Background: two sheet-steel side plates of a kitchen machine are held apart by rods, three of them of this kind.

Requirements, measured from the middle of the rod:
- The plates' inner faces lie at ±73 mm, and parallel, because rollers run between them.
- Each plate is 1.21 mm thick with a 6.05 mm hole, and the rod must locate it sideways.
- Standard M5 nuts, 4.7 mm high, clamp the plates from outside. Covers close the space at ±86 mm.
- A lift-off tray hooks over one of the rods with an 8.4 mm wide slot.
- Cranking can push the plates sideways against each other, with up to 35 N on one rod.
- Flour and damp; no washing.
- 150,000 a year.

The distance between the plates should come from the rod, not from how hard the nuts are tightened. So the rod has shoulders 146 mm apart, turned and threaded from 8 mm free-cutting steel bar and nickelled against damp. The 8 mm body also fits the tray's slot.

At each end a 5.98 mm spigot locates the plate. It is 1.1 mm long, just short of the plate's thickness, so the nut clamps the plate and not the spigot. A relief 1.3 mm wide and 3.8 mm in diameter lets the M5 thread run out. The ends stop at ±82 mm, inside the covers.

The relief is the weakest section. A side load of 35 N × 73 mm gives 2.6 N·m at the shoulder. Prying about the shoulder's edge, 4 mm out, pulls about 640 N through 11.3 mm², or 56 MPa.

Tightening loads the same section, so the nuts get 2 N·m and no more. That pulls about 2 N·m / (0.2 × 5 mm) = 2,000 N, or 176 MPa, and keeps the shoulders shut against the 640 N. With the side load's 56 MPa and some 93 MPa of twist from the nut, the relief sees about 280 MPa; the cold-drawn steel yields at about 400 MPa. The 5.5 N·m usual for an M5 screw of class 8.8 would pull 5,500 N, or 485 MPa, and stretch it.

CAD program (CadQuery, mm):

```python
"""Tie rod."""

import cadquery as cq

WIDTH = 144
INNER = WIDTH / 2 + 1  # inner faces of the plates
ROD_D = 8
ROD_THREAD = 5
ROD_END = 82
RELIEF_D = 3.8
RELIEF_W = 1.3
SPIGOT_D = 5.98
SPIGOTS = (1.1, 1.1)  # lengths at the -Z and +Z ends


def turned(*outline):
    """A solid of revolution about Z from (diameter, z) points."""
    return (
        cq.Workplane("XZ")
        .polyline([(d / 2, z) for d, z in outline])
        .close()
        .revolve(360, (0, 0), (0, 1))
    )


ends = []
for s, spigot in zip((-1, 1), SPIGOTS):
    neck, thread = INNER + spigot, INNER + spigot + RELIEF_W
    steps = [
        (ROD_D, INNER),
        (SPIGOT_D, INNER),
        (SPIGOT_D, neck),
        (RELIEF_D, neck),
        (RELIEF_D, thread),
        (ROD_THREAD, thread),
        (ROD_THREAD, ROD_END - 0.4),
        (ROD_THREAD - 0.8, ROD_END),
        (0, ROD_END),
    ]
    ends += [(d, s * z) for d, z in steps][::s]

result = turned(*ends)
```
